The left front rail of a wooden step ladder carries five step ends to the floor. We need 20,000 a year.

Datum: floor, ladder's middle plane, and the line where the climbing face meets the floor. The face leans back 17 degrees; the rail closes in 74 mm per metre of length.

- Steps: level, 19 mm thick, undersides at 277.5, 569.1, 860.8, 1,152.5 and 1,444.1 mm; ends 245, 222.5, 200, 177.5 and 155 mm from the middle.
- Level 5 mm tie rods with 25.4 mm washers: heights 280.7, 572.4, 864.1, 1,155.7 and 1,434.1 mm, 33.5 mm behind the face.
- Cap: underside at 1,698 mm.
- Bracket plate: upright, 150 mm from the middle, reaching 48 mm down; two 5 mm rivets at 1,668 mm, 527.5 and 562.5 mm back.
- Link: outer face 155 mm from the middle; 8 mm pin at 1,406.1 mm, 464.9 mm back.
- Brace: 4 mm rivet at 181 mm, 102 mm back.

Worst bending: 102 N·m at the fourth step.

Pine, 19 × 67 mm, sawn from planed stock with 3 mm eased edges and the grain along its length. A groove takes each step end and leaves a 4 mm shoulder under it. At the fourth step about 13.7 mm of thickness remains, so the section modulus is 13.7 × 67² / 6 = 10,250 mm³ and the stress is 10 MPa, well below what clear pine bears.

The rail slants two ways, but steps, rods and pins are level. So the grooves and holes are cut level on an angle fixture. Each rod washer gets a 27 mm spot face, as it would otherwise bear on one edge. The bracket and the link lie against upright flats for the same reason. At the link's pin, the flat and a spot face on the other side leave 16.6 mm of wood.

Foot and top are sawn level, so that the foot lies flat on the floor and the cap on the rail.

CAD program (FreeCAD, mm):

```python
"""Left rail, drawn in its own axes: Z runs up the middle of the board, and the origin lies on that line, 9.8 mm below the floor.

rail_place() stands it in the ladder, where places are measured from the brief's datum.
"""

import FreeCAD as App
import Part
from FreeCAD import Vector
from math import asin, atan, cos, degrees, radians, sin, tan

LEFT = -1
BOARD, FIT = 19, 0.2  # planed thickness; play in a housing
EASE = 3
LEAN, RAIL_TOP = 17, 1698
RAIL_W, CAP_W = 67, 127
FIRST_STEP, PITCH = 310, 305  # along the frame
STEP_W, STEP_NOSE, TOP_STEP_L, TAPER = 85, 6, 310, 45  # each step is TAPER longer than the one above
HOUSING = 4.7  # depth of the rails' grooves at mid height; the shoulder under a step is 4 deep
HINGE_DROP, HINGE_BACK = 30, 101  # under the cap and behind the climbing face
ROD_HOLE = 5.2
ROD_SUNK = 3.25
TOP_ROD_DROP = 10  # the top step's rod hangs free
BIG_SEAT_D, BIG_SEAT_X = 27, 7  # spot face for a rod washer, from the board's middle
SEAT_D = 22
LINK_DROP = 38
LINK_FLAT = (-30, 22)  # the rail's flat that the link lies against, below and above the link's pin
SHEET = 2
STRIP = 3
PLATE_X = 150
PLATE_H = 48
RAIL_RIVET_PITCH, RAIL_RIVET_GRIP = 35, 19
BRACE_RUN = 66
BRACE_ANGLE = 50
BRACE_Y = 102
BRACE_HOLE_AT = 11
SMALL_HOLE = 4.2
BIG_HOLE = 5.2
PIVOT_HOLE = 8.2
SHORT_PIVOT, PLAY = 20, 0.2  # shank of the hinge and link rivets; play on each side of the steel
WASHER_5 = (5.3, 15, 1.2)
COS, SIN, TAN = cos(radians(LEAN)), sin(radians(LEAN)), tan(radians(LEAN))
SLOPE = TAPER / 2 / PITCH
SPLAY = degrees(atan(SLOPE))
HALF = BOARD / 2 / cos(radians(SPLAY))


def on_rail(z, behind=RAIL_W / 2):
    """The point at height z that lies so far behind the climbing face."""
    return z * TAN + behind / COS, z


def rail_x(y, z):
    """Half the distance between the rails' middles."""
    return FOOT_X - (y * SIN + z * COS) * SLOPE


ANCHOR_SEAT = (SHORT_PIVOT - STRIP) / 2 - PLAY  # half the wood at this pivot
STEP_Z = [(FIRST_STEP + n * PITCH) * COS - BOARD for n in range(5)]  # undersides, from the floor up
STEP_Y = [(z + BOARD) * TAN - STEP_NOSE + STEP_W / 2 for z in STEP_Z]
STEP_L = [TOP_STEP_L + (4 - n) * TAPER for n in range(5)]
FOOT_X = TOP_STEP_L / 2 - HOUSING + HALF + (FIRST_STEP + 4 * PITCH) * SLOPE
STEP_RODS = [on_rail(z + ROD_SUNK) for z in STEP_Z[:4]] + [on_rail(STEP_Z[4] - TOP_ROD_DROP)]
CAP_Y = RAIL_TOP * TAN + CAP_W / 2
HINGE = on_rail(RAIL_TOP - HINGE_DROP, HINGE_BACK)
RAIL_RIVETS = [(on_rail(HINGE[1])[0] + k * RAIL_RIVET_PITCH / 2, HINGE[1]) for k in (-1, 1)]
RAIL_RIVET_X = PLATE_X + SHEET - RAIL_RIVET_GRIP + WASHER_5[2]
ROD_SEATS = [rail_x(*at) + BIG_SEAT_X for at in STEP_RODS]
ANCHOR = on_rail(STEP_Z[4] - LINK_DROP)
BRACE_YAW = degrees(atan(SLOPE * SIN))
BRACE_CORNER = 90 + degrees(asin(sin(radians(SPLAY)) * COS))
BRACE_BENDS = {-1: BRACE_ANGLE, 1: 180 - BRACE_CORNER - BRACE_ANGLE}
BRACE_SPAN = BRACE_RUN * sin(radians(BRACE_CORNER)) / sin(radians(BRACE_BENDS[1]))


def turn(axis, angle):
    """A turn about an axis through the origin."""
    return App.Placement(Vector(0, 0, 0), App.Rotation(axis, angle))


def shift(x, y, z):
    """A move without a turn."""
    return App.Placement(Vector(x, y, z), App.Rotation())


X, Y, Z = Vector(1, 0, 0), Vector(0, 1, 0), Vector(0, 0, 1)


def rail_place(side):
    return turn(X, -LEAN) * shift(side * FOOT_X, RAIL_W / 2, 0) * turn(Y, -side * SPLAY)


def brace_place(side):
    corner = shift(side * (rail_x(BRACE_Y, STEP_Z[0]) - HALF), BRACE_Y, STEP_Z[0])
    corner = corner * turn(Z, 90 - side * (90 - BRACE_YAW))
    return corner * shift(-BRACE_RUN, 0, 0) * turn(Y, BRACE_ANGLE) * shift(BRACE_SPAN / 2, 0, 0)


def brace_tab(end):
    """At the hole in a brace's upper (-1) or lower (1) tab, z pointing into the wood."""
    bend = turn(Y, end * BRACE_BENDS[end])
    return shift(end * BRACE_SPAN / 2, 0, 0) * bend * shift(end * BRACE_HOLE_AT, 0, 0)


def across(side, x, at, way=1):
    """A place at x on that side, its z pointing outward (1) or inward (-1)."""
    return shift(side * x, at[0], at[1]) * turn(Y, side * way * 90)


def rail_cuts():
    """Holes (place, d) and spot faces (place, d, x, way) that run level across a rail."""
    holes = [(at, ROD_HOLE) for at in STEP_RODS] + [(at, BIG_HOLE) for at in RAIL_RIVETS] + [(ANCHOR, PIVOT_HOLE)]
    seats = [(at, BIG_SEAT_D, x, 1) for x, at in zip(ROD_SEATS, STEP_RODS)]
    seats += [(at, SEAT_D, RAIL_RIVET_X, -1) for at in RAIL_RIVETS]
    return holes, seats + [(ANCHOR, SEAT_D, rail_x(*ANCHOR) + ANCHOR_SEAT, 1)]


def block(place, length, width, height):
    """A box that stands on the middle of its base at the place."""
    shape = Part.makeBox(length, width, height, Vector(-length / 2, -width / 2, 0))
    shape.Placement = place
    return shape


def pin(place, d, height, start=0):
    """A cylinder along the place's z."""
    shape = Part.makeCylinder(d / 2, height, Vector(0, 0, start))
    shape.Placement = place
    return shape


def bore(piece, own, side, holes, seats):
    """Cuts level holes and their spot faces into the piece."""
    for at, d, x, way in seats:
        piece = piece.cut(pin(own * across(side, x, at, way), d, BOARD))
    for at, d in holes:
        piece = piece.cut(pin(own * across(side, 0, at), d, FOOT_X + BOARD))
    return piece


side = LEFT

own = rail_place(side).inverse()
rail = Part.makeBox(BOARD, RAIL_W, RAIL_TOP / COS + 2 * RAIL_W, Vector(-BOARD / 2, -RAIL_W / 2, -RAIL_W))
rail = rail.makeFillet(EASE, [edge for edge in rail.Edges if edge.BoundBox.ZLength > 1])

# level ends, at the floor and under the cap
rail = rail.common(block(own, 2 * RAIL_TOP, 2 * RAIL_TOP, RAIL_TOP))

# grooves for the steps
for length, y, z in zip(STEP_L, STEP_Y, STEP_Z):
    place = own * across(side, length / 2, (y, z + (BOARD + FIT) / 2), -1)
    rail = rail.cut(block(place, BOARD + FIT, 2 * STEP_W, BOARD))

# upright seat for the bracket
place = own * across(side, PLATE_X, (CAP_Y, RAIL_TOP))
rail = rail.cut(block(place, 2 * (PLATE_H + FIT), 2 * CAP_W, BOARD))

# upright flat for the link
place = own * across(side, rail_x(*ANCHOR) - ANCHOR_SEAT, (ANCHOR[0], ANCHOR[1] + sum(LINK_FLAT) / 2), -1)
rail = rail.cut(block(place, LINK_FLAT[1] - LINK_FLAT[0], 2 * RAIL_W, BOARD))

rail = bore(rail, own, side, *rail_cuts())

# rivet hole for the brace
place = own * brace_place(side) * brace_tab(1)
rail = rail.cut(pin(place, SMALL_HOLE, 4 * BOARD, -2 * BOARD))

result = rail.removeSplitter()
Part.show(result)
```
